This piece protects a red digit display and brings the light of a small lamp to the front. It stays on a fixed panel while a door in front of it swings open, so the door must clear it.

Measured from the dial's axis on the panel's face (x right, y up, z out):
- display: 30.6 x 13 mm at (-0.5, 31.1), front at z 0;
- lamp: at (24.2, 30.8), top at z -2.8, behind a 3.4 mm hole in the panel;
- door: face at z 4.7, window from x -23.8 to 24.4 and from y 21.4 to its open top at 42.4, with a notch 5 x 3.6 mm round the lamp, and an upright hinge at x -33.7, z 2.2;
- panel: 2 mm thick, with holes 1.85 mm wide and 3.2 mm high at y 26.3 and 37 on both sides. Their outer faces, at x -23.45 and 24.05, run back to edges at z -4 that can be caught.

No tools at assembly; 20,000 a year.

Digits must be read through it and four legs must spring, which suits clear polycarbonate. One moulding combines pane, legs and light pipe.

The pane is 47.4 x 20.6 mm, 0.4 mm inside the door's window at both sides and below. It is flush with the door's face, with a bevelled edge. Behind it the piece is hollow, with 1.2 mm walls.

Four legs, 3 wide and 1.2 thick, go through the panel and catch with 0.4 mm barbs, 4.2 mm behind its face. Bent over that length alone they would be strained 1.5 x 1.2 x 0.4 / 4.2² = 4 %. Slits beside each leg run up the wall to z 2.9 and lengthen the spring to 7.1 mm, which brings the strain down to 1.4 %.

The light pipe is a 3 mm peg on the right edge. It runs from the front to z -2, 0.8 mm before the lamp, inside the panel's hole and the door's notch.

The part in build123d (millimetres):

```python
"""Lens."""

from math import radians, tan
from build123d import *

THIN = 2
DRAFT = 0.5
CLOSE = 0.1
PLAY = 0.2
ROOT_R = 0.8
SMALL_R = 0.5
FAR = 200
BARB_LAND = 0.7
BARB_RAMP = 2.4
BARB_TIP = 0.4
BARB_INSET = 0.3
DOOR_V = (-54.4, 42.4)
DOOR_FACE = 4.7
WINDOW_U, WINDOW_V = (-23.8, 24.4), (21.4, DOOR_V[1])
LENS_BEVEL = 0.4
LENS_NICK = (4, 0.7, 0.6)
LENS_WALL, LENS_LEGS, LENS_LEG_W, LENS_SLIT, LENS_BARB, LENS_CATCH = 1.2, (26.3, 37), 3, 1, 0.4, 4
LAMP_AT = (24.2, 30.8)
PIPE_D = 3
CUT = Mode.SUBTRACT
ALL = (-FAR, FAR)


def about(middle, size):
    return middle - size / 2, middle + size / 2


def grown(span, by):
    return span[0] - by, span[1] + by


def pad(xs, ys, zs, draft=0, r=0, mode=Mode.ADD):
    """A rectangle sketched at zs[0] and extruded to zs[1], narrowing by the draft."""
    with BuildSketch(Plane.XY.offset(zs[0])) as plan:
        with Locations((sum(xs) / 2, sum(ys) / 2)):
            Rectangle(abs(xs[1] - xs[0]), abs(ys[1] - ys[0]))
        if r:
            fillet(plan.vertices(), r)
    return extrude(plan.sketch, zs[1] - zs[0], taper=draft, mode=mode)


def pegs(places, diameter, zs, draft=0, mode=Mode.ADD):
    """Circles sketched at zs[0] and extruded to zs[1], narrowing by the draft."""
    with BuildSketch(Plane.XY.offset(zs[0])) as plan:
        with Locations(*places):
            Circle(diameter / 2)
    return extrude(plan.sketch, zs[1] - zs[0], taper=draft, mode=mode)


def pocket(xs, ys, zs, r=0, floor_r=ROOT_R):
    """A drafted cutter from zs[0] to its floor at zs[1], which is rounded all round."""
    with BuildPart() as cutter:
        pad(xs, ys, zs, DRAFT, r)
        fillet(cutter.edges().filter_by_position(Axis.Z, *about(zs[1], PLAY)), floor_r)
    return cutter.part


def snap_arm(root, along, toward, length, wide, thick, barb, ease=0):
    """A drafted arm whose barb catches that length from the root; the root lies on the barb's side. A barb that is eased by an angle lets go when pulled."""
    along, toward = Vector(along), Vector(toward)
    back = barb * tan(radians(ease))
    nose = back + BARB_TIP + BARB_RAMP * barb
    with BuildSketch(Plane(root, x_dir=toward, z_dir=along)) as foot:
        Rectangle(thick, wide, align=(Align.MAX, Align.CENTER))
    extrude(foot.sketch, length + nose, taper=DRAFT)
    with BuildSketch(Plane(root, x_dir=along, z_dir=along.cross(toward))) as hook:
        Polygon((length - BARB_INSET * back / barb, -BARB_INSET), (length + back, barb), (length + back + BARB_LAND * barb, barb), (length + nose, -BARB_INSET), align=None)
    extrude(hook.sketch, wide / 2 - BARB_INSET, both=True)


us, vs = grown(WINDOW_U, -2 * PLAY), (WINDOW_V[0] + 2 * PLAY, WINDOW_V[1])
with BuildPart() as part:
    pad(us, vs, (0, DOOR_FACE), DRAFT, ROOT_R)
    chamfer(part.faces().sort_by(Axis.Z)[-1].edges(), LENS_BEVEL)
    pad(about(sum(us) / 2, LENS_NICK[0]), about(vs[0], 2 * LENS_NICK[1]), (DOOR_FACE, DOOR_FACE - LENS_NICK[2]), mode=CUT)
    add(pocket(grown(us, -LENS_WALL), grown(vs, -LENS_WALL), (0, DOOR_FACE - LENS_WALL), ROOT_R, SMALL_R), mode=CUT)
    for v in LENS_LEGS:  # slits let the legs spring from the pane
        for edge in about(v, LENS_LEG_W + LENS_SLIT):
            pad(ALL, about(edge, LENS_SLIT), (0, DOOR_FACE - LENS_WALL - SMALL_R - CLOSE), DRAFT, mode=CUT)
    pegs([LAMP_AT], PIPE_D, (0, DOOR_FACE), DRAFT)  # light pipe of the power lamp
    pegs([LAMP_AT], PIPE_D, (0, -THIN), DRAFT)
    for u, outward in zip(us, (-1, 1)):
        for v in LENS_LEGS:
            snap_arm((u, v, 0), (0, 0, -1), (outward, 0, 0), LENS_CATCH + PLAY, LENS_LEG_W, LENS_WALL, LENS_BARB)

result = part.part
```
